- Plain bearing at each end of a paddle roller that draws leaves into a pool robot's basket.
- Datum: outer face of the basket's bearing seat; distances along the roller's axis; mm.
- Seat: polypropylene, 3.5 thick inward from the datum. A round seat of 10.6, open at one side through a springy throat of 9.8. The bush is pressed in sideways, already on its shaft.
- Shaft: 316 steel, 6 across. Its hexagon's shoulder lies 5.0 inward; a gear or clip sits 2.0 outward.
- Duty: 60 rpm, up to 7.5 hours a day; up to 62 N across the shaft when the roller jams.
- Runs in pool water with grit; no grease.
- 40,000 a year.

Sliding speed is only π × 6 mm × 1 turn a second, 19 mm/s, and water is the only lubricant. Acetal suits both. The bore is 6.2 mm, which gives grit and swelling 0.2 mm of play. Over about 5.8 mm of bearing length, 62 N makes 1.8 MPa, a light load.

The body is 10.5 mm across: 0.1 mm loose in its seat, but 0.7 mm wider than the throat, so it snaps in and stays. It reaches 4.7 mm inward, through the wall and to within 0.3 mm of the hexagon's shoulder. Its inner end tapers, and the bore is chamfered there.

Outside, a flange 15 mm across and 1.5 mm thick rests on the seat's face and leaves 0.5 mm to the gear or clip. It keeps the bush from walking inward. One injection-moulded shape, parted under the flange, fits both ends.

The part in FreeCAD (millimetres):

```python
"""Roller bush. Its flange stands on z = 0, caught between the basket and the gear or clip"""

import FreeCAD as App
import Part
from FreeCAD import Vector

HEX_HALF = 111.5
JOURNAL_D = 6
BUSH_SEAT_X, BUSH_D, BUSH_FLANGE = 116.5, 10.5, (15, 1.5)

(flange_d, flange_t), reach, bore = BUSH_FLANGE, BUSH_SEAT_X - HEX_HALF - 0.3, JOURNAL_D / 2 + 0.1
profile = Part.makePolygon([
    Vector(bore, 0, flange_t),
    Vector(bore, 0, 0.4 - reach),
    Vector(bore + 0.4, 0, -reach),
    Vector(BUSH_D / 2 - 0.5, 0, -reach),
    Vector(BUSH_D / 2, 0, 1.7 - reach),
    Vector(BUSH_D / 2, 0, 0),
    Vector(flange_d / 2, 0, 0),
    Vector(flange_d / 2, 0, flange_t),
    Vector(bore, 0, flange_t),
])
bush = Part.Face(profile).revolve(Vector(0, 0, 0), Vector(0, 0, 1), 360)

result = bush
Part.show(result)
```
